- Closes one side of a robot's stand and braces its two legs against leaning.
- Datum: the side's middle line at floor level. The legs' outer faces run from 105 to 245 mm on either side of it, with 12 mm corner radii.
- The foot plates' top is 25 mm above the floor, and the top plate's underside 513 mm.
- Scale collects inside, also on a flat tie that crosses 12 mm behind this side, 165 to 175 mm above the floor. A rake must get in below and above the tie, by an opening at least 130 mm wide and 180 high, as low as possible.
- 800 a year.
- No sharp corners where hands reach in.

Bracing asks for a sheet in shear, and raking for a hole in it, so the hole goes where it costs least: at the middle of the lower edge.

I laser-cut the panel from 3 mm S235, 444 mm square. It laps each leg by 117 mm and stops 23 mm short of the leg's outer edge, which leaves flat steel for a fillet weld. Mounted 48 mm above the floor, it also leaves 23 mm to the foot plates and 21 to the top plate.

The opening is 150 wide and 198 high with a half-round top, which gives the rake 117 mm below the tie and 71 above. A square top would put two corners in the sheet, where shear would start cracks. Between arch and leg a strip of 30 mm remains on each side. The arch's lower corners are rounded to 8 mm and the panel's outer ones to 15.

The part in CadQuery (millimetres):

```python
"""Arched panel, drawn flat: x = 0 is the side's middle line, y points up from the panel's lower edge, 48 mm above the floor, and z = 0 lies on the legs."""

import cadquery as cq

PANEL_W = 444
PANEL_H = 444
PANEL_T = 3
PANEL_R = 15
ARCH_W, ARCH_H = 150, 198

a = ARCH_W / 2

panel = (
    cq.Workplane("XY")
    .box(PANEL_W, PANEL_H, PANEL_T, centered=(True, False, False))
    .edges("|Z")
    .fillet(PANEL_R)
)

arch = (
    cq.Workplane("XY")
    .moveTo(-a, 0)
    .lineTo(-a, ARCH_H - a)
    .threePointArc((0, ARCH_H), (a, ARCH_H - a))
    .lineTo(a, 0)
    .close()
    .extrude(PANEL_T)
)

# the arch's two feet are rounded
result = (
    panel.cut(arch)
    .edges("|Z")
    .edges(cq.selectors.BoxSelector((-a - 1, -1, -1), (a + 1, 1, PANEL_T + 1)))
    .fillet(8)
)
```
